We need the housing that closes three belt drives at the back of a robot's forearm and carries their motors. Datum: the forearm's flat back face, with the drive shafts' common axis as origin; y sideways, z up, mm.

The face has M6 threads at (−64, ±56), (40, 78), (40, −98), (122, −2) and (122, −104), and two 6 mm pins: a round one at (−64, 8), and at (96, 8) a diamond pin, relieved along the line between them. A gasket squeezed to 0.4 mm lies between.

Three shaft pulleys, 54 mm across the rim, reach 66 mm out from the face. The motors are 80 mm square, with a 70 mm pilot and four M5 screws on 90 mm. Motor 4 sits at (93.1, −53.8), its flange 34 mm out; its shaft is 45 mm long, and the forearm's face has a hole for the end of it, 25 mm wide and 13 mm deep. Motors 5 and 6 sit at (−12.9, ∓56), 78 mm out. Belt pull peaks at 360 N. Each motor must shift 1 mm either way to tension its belt, and a finger must reach each belt with the motors on. Dust and splashed water outside. 400 a year.

Motor faces at two depths and three belt paths at different angles make a shape that is cheap to cast and wasteful to mill from solid. So this is a sand casting in aluminium A356, milled on the joint, the motor faces and the holes.

Each belt has its own slot-shaped pocket, 60 to 61 mm wide, which leaves at least 3 mm beside the 54 mm rims, or 2 mm at the pocket's end when a motor is shifted 1 mm outward. The end walls that carry the motors are 9 mm thick. That puts them 3 mm past the last pulley.

The pilot bores are 72.5 mm for a 70 mm pilot, so the pilot has a little more room than the 1 mm asked each way. A pilot that loose doesn't seal, so liquid sealant goes under the motors' flanges to keep out dust and water. Three 32 mm windows, one at each belt, let a finger in; each has a flat round seat for a plug that keeps out dust and water.

The flange is nearly 8 mm thick under the six screw heads. Two reamed holes of 6.02 mm slip over the forearm's pins.

The part in build123d (millimetres):

```python
"""Belt housing. x runs forward along the drive shafts: the forearm's back face lies at x = -64, and the housing stands out from it toward -x."""

import math
from collections import namedtuple
from functools import cache
from build123d import *

Holes = namedtuple("Holes", "plane points d depth kind", defaults=["drilled"])
Seat = namedtuple("Seat", "plane d bores cord", defaults=[(), 0])
Groove = namedtuple("Groove", "plane d cord")
Key = namedtuple("Key", "width high length sunk")
Motor = namedtuple("Motor", "side length flange pilot circle screw hole shaft shaft_length key plug")
Bearing = namedtuple("Bearing", "bore outside width")
PX = (1, 0, 0)
NX = (-1, 0, 0)
PY = (0, 1, 0)
NY = (0, -1, 0)


def facing(normal, x=0, y=0, z=0):
    return Plane((x, y, z), PY if normal[0] else PX, normal)


def polar(radius, angle):
    return radius * math.cos(math.radians(angle)), radius * math.sin(math.radians(angle))


def circle(count, d, phase=0.5):
    return tuple(polar(d / 2, (k + phase) * 360 / count) for k in range(count))


PITCH = {3: 0.5, 4: 0.7, 5: 0.8, 6: 1, 8: 1.25, 10: 1.5, 12: 1.75, 16: 2}
CLEAR = {3: 3.4, 4: 4.5, 5: 5.5, 6: 6.6, 8: 9, 10: 11, 12: 13.5, 16: 17.5}
STOCK = 3  # on the machined faces of castings
DRAFT = 2
LEAD_IN = 0.5
DRILL_POINT, JIG_POINT = 140, 118
TAP_RUN_OUT = 3  # pitches
GASKET_SQUEEZED = 0.4
TIGHT = 0.01
SLIP = 0.02
GLAND = {1.5: (2, 1.15), 2: (2.7, 1.55), 3: (4, 2.3), 4: (5, 3.1)}  # width and depth of the groove that squeezes each cord by 23%
WRIST_MOTOR = Motor(side=80, length=142, flange=8, pilot=70, circle=90, screw=5, hole=7, shaft=16, shaft_length=45, key=Key(5, 5, 38, 3), plug=18)
DOWEL_D, DOWEL_LONG = 6, 16
B6006 = Bearing(30, 55, 13)
FOREARM_BACK = -64
MOTOR_3_FACE = 136
BACK_SEAT = Seat(facing(NX, FOREARM_BACK), 0, ((B6006.outside - TIGHT, B6006.width), (48, 22)))
BACK_THREADS = Holes(BACK_SEAT.plane, ((-64, -56), (-64, 56), (40, -78), (122, 2), (122, 104), (40, 98)), 6, 14, "tapped")
BACK_DOWELS = Holes(BACK_SEAT.plane, ((-64, -8), (96, -8)), DOWEL_D, DOWEL_LONG / 2, "reamed")
BELT_PITCH = 5
PULLEY_TEETH = 32
BELT_TEETH = {4: 75, 5: 55, 6: 55}
BELT_SPAN = {k: (n - PULLEY_TEETH) * BELT_PITCH / 2 for k, n in BELT_TEETH.items()}
BELT_ANGLE = {4: -30, 5: -103, 6: 103}  # from +y toward +z
WRIST_MOTOR_FACE = {4: -98, 5: -142, 6: -142}  # motor 4 ends a finger short of the plugs of motor 5, and draws back past their sockets
WRIST_MOTOR_AT = {k: polar(BELT_SPAN[k], BELT_ANGLE[k]) for k in BELT_TEETH}
TENSION_SHIFT = 2.5  # the pilots have this much room: a motor shifts 1 inward to take its belt, and up to 1 outward to tension it
WRIST_MOTOR_SEATS = {k: Seat(facing(NX, WRIST_MOTOR_FACE[k], *at), 0, ((WRIST_MOTOR.pilot + TENSION_SHIFT, 4),)) for k, at in WRIST_MOTOR_AT.items()}
WRIST_MOTOR_THREADS = {k: Holes(s.plane, circle(4, WRIST_MOTOR.circle), 5, 12, "tapped") for k, s in WRIST_MOTOR_SEATS.items()}
BELT_FLANGE, BELT_OUTLINE, BELT_CORNER = 8, ((-74, -101), (50, -101), (58, -40), (MOTOR_3_FACE, -12), (MOTOR_3_FACE, 115), (-74, 101)), 12
BELT_POCKET = {4: 61, 5: 60.5, 6: 60}
BELT_HUMP = (72, 96, 34)  # width, height and corner of the swelling that carries the far wall round the shafts' pulleys
WINDOW_D = 32  # a finger leads each belt onto its motor's pulley through a window, and plucks it there to measure the tension
BELT_WINDOWS = {k: Seat(plane, WINDOW_D + 6, ((WINDOW_D, 26),)) for k, plane in {4: facing(NX, WRIST_MOTOR_FACE[4], 59, 7), 5: facing(NY, -100, -53, -38), 6: facing(NY, -115, -53, 38)}.items()}
BELT_JOINT = facing(PX, FOREARM_BACK - GASKET_SQUEEZED)
BELT_HOUSING_LANDS = ((BELT_JOINT, -80, -120, 140, 110), (facing(NX, WRIST_MOTOR_FACE[6]), -60, -105, 40, 105), (WRIST_MOTOR_SEATS[4].plane, -53, -86, 46, 46))
BELT_HOUSING_HOLES = Holes(BACK_SEAT.plane.offset(BELT_FLANGE), BACK_THREADS.points, CLEAR[6], BELT_FLANGE)
BELT_HOUSING_DOWELS = Holes(BELT_JOINT, tuple((y, -z) for y, z in BACK_DOWELS.points), DOWEL_D + SLIP, 12, "reamed")


def turn(profile, plane=Plane.XY, mode=Mode.ADD, blend=0):
    """Revolves points (diameter, height) about the plane's normal; blend rounds the corners between the two end faces."""
    with BuildSketch(Plane(plane.origin, plane.x_dir, -plane.y_dir)) as half:
        with BuildLine():
            Polyline(*[(d / 2, z) for d, z in profile], close=True)
        make_face()
        if blend:
            fillet([v for v in half.vertices() if any(math.dist((v.X, v.Y), (d / 2, z)) < 0.01 for d, z in profile[2:-2])], blend)
    return revolve(half.sketch.faces(), Axis(plane.origin, plane.z_dir), mode=mode)


def boss(plane, d, long, top=STOCK, mode=Mode.ADD):
    """A drafted boss that ends in a face to be machined."""
    turn(((0, top), (d, top), (d + 2 * (long + top) * math.tan(math.radians(DRAFT)), -long), (0, -long)), plane, mode)


def pad(plane, wide, high, radius, long, top=STOCK, mode=Mode.ADD, draft=DRAFT):
    """The same with a rounded rectangle for its face."""
    with BuildSketch(plane.offset(top)) as face:
        RectangleRounded(wide, high, radius)
    grow = (long + top) * math.tan(math.radians(draft))
    with BuildSketch(plane.offset(-long)) as root:
        RectangleRounded(wide + 2 * grow, high + 2 * grow, radius + grow)
    loft([face.sketch.face(), root.sketch.face()], ruled=True, mode=mode)


def spots(holes, lift=0):
    """The plane of each hole of a set."""
    return [Plane(holes.plane.from_local_coords((x, y, lift)), holes.plane.x_dir, holes.plane.z_dir) for x, y in holes.points]


def pitch(holes):
    return {"tapped": PITCH.get(holes.d), "fine": 1 if holes.d <= 10 else 1.5, "extra fine": 1}.get(holes.kind, 0)


def drill(*sets, point=DRILL_POINT):
    for holes in sets:
        d, deep = holes.d, holes.depth
        shape = [(0, 0), (d, 0), (d, -deep)]
        if pitch(holes):
            d, deep = d - pitch(holes), deep + TAP_RUN_OUT * pitch(holes)
            shape += [(d, -holes.depth), (d, -deep)]
        if holes.kind == "reamed" and point != JIG_POINT:
            d, deep = d - 0.2, deep + 1
            shape += [(d, -holes.depth), (d, -deep)]
        bit = turn([*shape, (0, -deep - d / 2 / math.tan(math.radians(point / 2)))], mode=Mode.PRIVATE).solid()
        add([bit.moved(at.location) for at in spots(holes)], mode=Mode.SUBTRACT)


def spot_face(holes, d, high=2 * STOCK):
    """A flat seat or counterbore over each hole."""
    add([Solid.make_cylinder(d / 2, high, at) for at in spots(holes)], mode=Mode.SUBTRACT)


def machine(*seats):
    for seat in seats:
        shape, level = [(0, 2 * STOCK), (seat.d, 2 * STOCK), (seat.d, 0)] if seat.d else [(0, 0)], 0
        if seat.cord:
            d, deep = recess(seat)
            shape, level = shape + [(d, 0), (d, -deep)], -deep
        for k, (d, deep) in enumerate(seat.bores):
            shape += [(d, level)] if k else [(d + 2 * LEAD_IN, level), (d, level - LEAD_IN)]
            shape, level = shape + [(d, -deep)], -deep
        turn([*shape, (0, level)], seat.plane, Mode.SUBTRACT)


def mouth(seat):
    return Groove(seat.plane, round(seat.bores[0][0]), seat.cord)


def recess(seat):
    """Diameter and depth of the step that takes a seat's O-ring."""
    wide, deep = GLAND[seat.cord]
    return mouth(seat).d + 2 * wide, deep


def skim(plane, x0, y0, x1, y1, high=2 * STOCK):
    """Faces off what stands over a rectangle of the plane."""
    add(Solid.make_box(x1 - x0, y1 - y0, high, plane.shift_origin(plane.from_local_coords((x0, y0)))), mode=Mode.SUBTRACT)


def belt_outline():
    with BuildSketch() as outline:
        Polygon(*BELT_OUTLINE, align=None)
        fillet(outline.vertices(), BELT_CORNER)
    return outline.sketch.face()


@cache
def belt_housing_form():
    face = BELT_JOINT.origin.X + STOCK
    with BuildPart() as form:
        side, (y, z) = WRIST_MOTOR.side + 2, WRIST_MOTOR_AT[6]
        pad(facing(NX, WRIST_MOTOR_FACE[6], y), side - 2, side + 2 * z, 9, face - WRIST_MOTOR_FACE[6])
        pad(WRIST_MOTOR_SEATS[4].plane, side, side, 9, face - WRIST_MOTOR_FACE[4])
        pad(BELT_WINDOWS[4].plane.shift_origin(BELT_WINDOWS[4].plane.origin - Vector(0, 16, 0)), WINDOW_D + 46, WINDOW_D + 14, 20, face - WRIST_MOTOR_FACE[4])
        pad(facing(NX, WRIST_MOTOR_FACE[6]), *BELT_HUMP, face - WRIST_MOTOR_FACE[6])
        (y, z), top = WRIST_MOTOR_AT[4], WRIST_MOTOR_FACE[4] + 2
        pad(Plane((top, y / 2, z / 2), (0, y, z), NX), BELT_SPAN[4] - 20, 74, 4, face - top, top=0)  # tunnel of the long belt
        extrude(facing(NX, face) * belt_outline(), BELT_FLANGE + STOCK + 2, taper=DRAFT)
    return form.part


@cache
def belt_housing_core():
    with BuildPart() as core:
        for k, at in WRIST_MOTOR_AT.items():
            with BuildSketch(facing(PX, WRIST_MOTOR_FACE[k] + 9)):
                SlotCenterPoint((at[0] / 2, at[1] / 2), at, BELT_POCKET[k])
            extrude(amount=FOREARM_BACK + 20 - WRIST_MOTOR_FACE[k])
            boss(WRIST_MOTOR_SEATS[k].plane, 62, 12, top=25)
    return core.part


with BuildPart() as housing:
    add(belt_housing_form())
    add(belt_housing_core(), mode=Mode.SUBTRACT)
    for land in BELT_HOUSING_LANDS:
        skim(*land, 40)
    machine(*WRIST_MOTOR_SEATS.values(), *BELT_WINDOWS.values())
    spot_face(BELT_HOUSING_HOLES, 12)
    drill(BELT_HOUSING_HOLES, BELT_HOUSING_DOWELS, *WRIST_MOTOR_THREADS.values())

result = housing.part
```
